Design the conductor that takes 99 A RMS from a thyristor's chip up to its output pin, without pushing hard on the chip.

Datum: the centre of the upper face of a 12 mm round molybdenum plate on the chip, z up. The conductor is soldered to this face. The plate has a gate notch on its -y side, reaching in to y = -4.1 mm.

- Output pin: axis at x = -1, y = 1.4; a 4.8 mm collar whose underside is at z = 7.6, with a 1.7 mm spigot below it.
- Gate wire, 0.6 mm: rises at x = 0, y = -5.3 to z = 6.4, then leans at 45° to reach y = -3.4 at z = 9.5. Keep 1.5 mm away.
- Live rim: inside radius 7.9 mm, up to z = 0.7. Keep 2 mm away.

Pin and plate move 0.016 mm against each other over 100 K. Keep the force under 50 N. Yearly need: 50,000.

A straight copper post would push with about a kilonewton, so the conductor has to bend. Soft OFHC strip, 7 x 1.2 mm, is folded to an S: three layers and two folds of 1 mm inside radius make up the 7.6 mm height. The force is an estimated 19 N, to be tested.

The section is 8.4 mm², which gives 12 A/mm². The foot has about 6 mm of flat length on the plate for the solder.

The gate wire leans in over the top arm. Left at full width, the arm would come within about 0.8 mm of it, so its edge is cut back by 1.5 mm on a 45° slope, which leaves 1.6 mm. Where the current reaches the pin's collar the arm is still 6.6 mm wide.

A 1.8 mm hole takes the spigot. Pierced and blanked flat, the strap is folded on a multi-slide, and its end corners are rounded to 1 mm.

CAD program (CadQuery, mm):

```python
"""Cathode strap. Its foot lies on the cathode plate, and its top arm carries the lead."""

import cadquery as cq

BRAZE_PLAY = 0.1  # on the diameter
CATHODE_X, CATHODE_Y = -1, 1.4
STRAP_W, STRAP_T, STRAP_R = 7, 1.2, 1  # folded to an S, which takes up thermal growth
FOLD_X, STRAP_END_X, STRAP_Y, STRAP_CORNER_R = 2.2, 3.8, 0.3, 1
RELIEF_X, RELIEF = 1.8, 1.5  # the top arm is cut back where the gate lead passes
SPIGOT_D = 1.7
STRAP_RISE = STRAP_T + 2 * STRAP_R
STRAP_HOLE = SPIGOT_D + BRAZE_PLAY

foot, middle, top = (STRAP_T / 2 + k * STRAP_RISE for k in range(3))
edge = STRAP_Y - STRAP_W / 2
half = STRAP_T / 2
outer_r = STRAP_R + STRAP_T

strap = (
    cq.Workplane("XZ", origin=(0, STRAP_Y, 0))
    .moveTo(STRAP_END_X, foot - half)
    .lineTo(-FOLD_X, foot - half)
    .threePointArc((-FOLD_X - outer_r, (foot + middle) / 2), (-FOLD_X, middle + half))
    .lineTo(FOLD_X, middle + half)
    .threePointArc((FOLD_X + STRAP_R, (middle + top) / 2), (FOLD_X, top - half))
    .lineTo(-STRAP_END_X, top - half)
    .lineTo(-STRAP_END_X, top + half)
    .lineTo(FOLD_X, top + half)
    .threePointArc((FOLD_X + outer_r, (middle + top) / 2), (FOLD_X, middle - half))
    .lineTo(-FOLD_X, middle - half)
    .threePointArc((-FOLD_X - STRAP_R, (foot + middle) / 2), (-FOLD_X, foot + half))
    .lineTo(STRAP_END_X, foot + half)
    .close()
    .extrude(STRAP_W / 2, both=True)
)

relief = (
    cq.Workplane("XY", origin=(0, 0, top))
    .polyline([
        (RELIEF_X, edge),
        (RELIEF_X - RELIEF, edge + RELIEF),
        (-STRAP_END_X, edge + RELIEF),
        (-STRAP_END_X, edge),
    ])
    .close()
    .extrude(STRAP_T / 2, both=True)
)
strap = strap.cut(relief)
strap = strap.edges("|Z").edges("<X or >X").fillet(STRAP_CORNER_R)

hole = (
    cq.Workplane("XY", origin=(CATHODE_X, CATHODE_Y, top))
    .circle(STRAP_HOLE / 2)
    .extrude(STRAP_T / 2, both=True)
)

result = strap.cut(hole)
```
